Needed 30,000 times a year: the lid of a gear case that swings with a robot's right drive wheel. From the axle's line, in mm, the case's rim runs round the axle at 20.25 radius, round a motor 53.3 ahead and 14.3 above at 14.35, and round a 4 mm pivot pin 57 ahead and 7 below at 4.45. Depths count from the rim. The axle's 4 mm end stops 0.2 inside and runs in a 4 × 7 × 4 plain bush with up to 23 N; gear pins of 3 mm (20.9 ahead, 5.6 above) and 2 mm (38.8, 10.4) stand 1 proud, with their gears 1.4 inside. Three wells, 5.2 wide and 6 deep, lie at 8.0 ahead and 18.8 above, 16.3 ahead and 12.3 below, and 44 ahead and 9.8 below. A 0.9 wire spring hook pulls rearward with 14 N, 57 ahead and 37 above, 1 outside the rim. The pivot pin runs out through the lid into a wall, which stands 2.7 outside the rim at 12 below the axle and leans in to 2.3 at 25 above it. PAO grease, which is safe on ABS, and dust are present.

The lid must hold the outer ends of the axle and both gear pins in line, so all seats are moulded into one ABS plate. It is 2 mm thick, which leaves 0.7 mm to the wall outside at the wall's foot, but only 0.3 mm near the lid's top, where the wall leans in.

Three bosses of 4.8 mm drop into the case's wells. They guide the lid, with 0.2 mm of play all round, and take its thread-forming screws; the axle and the gear pins fit more closely and locate it. Short bosses round the gear pins end 0.2 mm from the gears and limit their end play. The bush sits in a boss 4 mm deep, gripped by 0.09 mm at its narrow end, and the plate closes over the axle's end, so grease stays in.

The spring's eye stands on a stem in the plate's own plane, so the pull doesn't twist it. Where the stem leaves the plate it is about 7.8 mm wide: 14 N × 10 mm / 20 mm³ = 7 MPa, low enough for a load that never goes away. The stem stands ahead of the eye, which leaves the rear free for the hook.

The part in build123d (millimetres):

```python
"""Right arm cover, mirrored from the left one.

x points rearward and z outward from the case's back, with the case's rim at z = 14.
The left cover is drawn with y up and the axle at y = 35; in the mirrored result y points down and the axle is at y = -35.
"""

import math
from functools import cache
from build123d import *

DRAFT, TALL_DRAFT = 1.0, 0.6
BOSS_D = 5.6
PILOT_D = 2.1
SMALL_BOSS_D = 4.8
SMALL_PILOT_D = 1.75
PILOT_DEPTH = 7.2
SEAT_PRESS = 0.09  # at the narrow end of a bush's seat
PINION, FIRST_WHEEL, FIRST_PINION = (0.5, 12, 0.3), (0.5, 48, -0.3), (0.6, 12, 0.3)
SECOND_WHEEL, SECOND_PINION, WHEEL_GEAR = (0.6, 50, -0.3), (0.8, 12, 0.3), (0.8, 42, -0.3)
CASE_WALL, CASE_DEPTH, CASE_JOINT = 2, 14, 8
UPPER_GEARS = (8.2, 12.6)
GEAR_END_PLAY = 0.2
PIN_FOOT, PIN_L, FIRST_PIN_D, SECOND_PIN_D = 1, 14, 2, 3
WHEEL_R = 35
ARM_ANGLE = 165
AXLE = (0, WHEEL_R)
ARM_PIVOT = (-57, 28)
ARM_PIN_D = 4
AXLE_END_D = 4
AXLE_STEPS = (-17, -7.2, 3.1, 4.1, 9.9, 13.8)
SPRING_EYES = [(-57, 72), (17, 72)]
EYE_R = 2.5
EYE_HOLE_D = 1.4


def toward(start, length, angle):
    """The point that lies length from start, at an angle from +x."""
    return (start[0] + length * math.cos(math.radians(angle)), start[1] + length * math.sin(math.radians(angle)))


def circles(d, *centres):
    with BuildSketch() as s:
        with Locations(*(centres or [(0, 0)])):
            Circle(d / 2)
    return s.sketch


def band(*discs):
    """The outline of a band stretched round discs (x, y, r), listed anticlockwise."""
    spans = []
    for (x0, y0, r0), (x1, y1, r1) in zip(discs, discs[1:] + discs[:1]):
        normal = math.degrees(math.atan2(y1 - y0, x1 - x0) - math.acos((r0 - r1) / math.hypot(x1 - x0, y1 - y0)))
        spans.append((toward((x0, y0), r0, normal), toward((x1, y1), r1, normal), normal))
    with BuildSketch() as s:
        with BuildLine():
            for (x, y, r), before, after in zip(discs, spans[-1:] + spans[:-1], spans):
                ThreePointArc(before[1], toward((x, y), r, before[2] + (after[2] - before[2]) % 360 / 2), after[0])
                Line(after[0], after[1])
        make_face()
    return s.sketch


def merged(*sketches):
    with BuildSketch() as s:
        for sketch in sketches:
            add(sketch)
    return s.sketch


def prism(sketch, z0, z1, draft=0, on=Plane.XY):
    """The sketch, true at z0, drawn to z1 and narrowing by the draft angle."""
    solids = []
    for face in sketch.faces():
        solid = Solid.extrude(face.moved(Pos(0, 0, z0)), (0, 0, z1 - z0))
        if draft:
            sides = [f for f in solid.faces() if abs(f.normal_at().Z) < 0.01]
            solid = solid.draft(sides, Plane((0, 0, z0), z_dir=(0, 0, z1 - z0)), draft)
        solids.append(solid.moved(on.location))
    return Part(solids)


def pad(sketch, z0, z1, draft=0, on=Plane.XY):
    add(prism(sketch, z0, z1, draft, on))


def pocket(sketch, z0, z1, draft=0, on=Plane.XY):
    add(prism(sketch, z0, z1, draft, on), mode=Mode.SUBTRACT)


def bosses(centres, root, tip, d=BOSS_D, pilot=PILOT_D, depth=PILOT_DEPTH, taper=0):
    """Screw bosses from root to tip, with pilot holes in their tips."""
    pad(circles(d, *centres), tip, root, -TALL_DRAFT)
    pocket(circles(pilot + (0.05 if taper else 0), *centres), tip, tip + math.copysign(depth, root - tip), taper)


def centre_distance(a, b):
    return a[0] * (a[1] + b[1]) / 2


def gear_lid(shape, pins, screws):
    """The cover of a gear case; its bosses drop into the case's wells, and its pin seats locate it."""
    pad(band(*((x, y, r - 0.15) for x, y, r in shape)), CASE_DEPTH, CASE_DEPTH + CASE_WALL)
    bosses(screws, CASE_DEPTH, CASE_JOINT, SMALL_BOSS_D, SMALL_PILOT_D, 6.6, TALL_DRAFT)
    for at, d in pins:
        pad(circles(d + 3, at), CASE_DEPTH, UPPER_GEARS[1] + GEAR_END_PLAY)
        pocket(circles(d + 0.05, at), UPPER_GEARS[1], PIN_FOOT + PIN_L + 0.1)


SECOND_AT = toward(AXLE, centre_distance(SECOND_PINION, WHEEL_GEAR), ARM_ANGLE)
FIRST_AT = toward(SECOND_AT, centre_distance(FIRST_PINION, SECOND_WHEEL), ARM_ANGLE)
WHEEL_MOTOR_AT = toward(FIRST_AT, centre_distance(PINION, FIRST_WHEEL), ARM_ANGLE)
ARM_SHAPE = [(*AXLE, 20.4), (*WHEEL_MOTOR_AT, 14.5), (*ARM_PIVOT, 4.6)]
ARM_PINS = [(FIRST_AT, FIRST_PIN_D), (SECOND_AT, SECOND_PIN_D)]
ARM_SCREWS = [toward(AXLE, 20.4, ARM_ANGLE - 52), toward(AXLE, 20.4, ARM_ANGLE + 52), (-44, 25.2)]
OUTER_BUSH = (4, 7, 4)
OUTER_BUSH_Z = AXLE_STEPS[4] + 0.1


def spring_ear(eye, side, foot):
    """An eye for the spring's hook, on a stem that stands to one side of it and widens to its foot (x, z, r)."""
    knee = (eye[0] + side * 2 * EYE_R, eye[1], EYE_R)
    return merged(band((*eye, EYE_R), knee), band(knee, foot)) - circles(EYE_HOLE_D, eye)


@cache
def make_left_arm_cover():
    with BuildPart() as p:
        gear_lid(ARM_SHAPE, ARM_PINS, ARM_SCREWS)
        pad(spring_ear(SPRING_EYES[0], -1, (ARM_PIVOT[0] - 3, 57, 4.6)), CASE_DEPTH, CASE_DEPTH + CASE_WALL)
        pad(circles(OUTER_BUSH[1] + 3.8, AXLE), CASE_DEPTH, OUTER_BUSH_Z, DRAFT)
        pocket(circles(OUTER_BUSH[1] - SEAT_PRESS, AXLE), CASE_DEPTH, OUTER_BUSH_Z, -TALL_DRAFT)
        pocket(circles(AXLE_END_D + 1, AXLE), CASE_DEPTH, CASE_DEPTH + 0.4)
        pocket(circles(ARM_PIN_D + 0.2, ARM_PIVOT), CASE_DEPTH, CASE_DEPTH + CASE_WALL)
    return p.part


part = make_left_arm_cover()
plane = Plane.XZ

with BuildPart() as p:
    add(part)
    mirror(about=plane, mode=Mode.REPLACE)

result = p.part
```
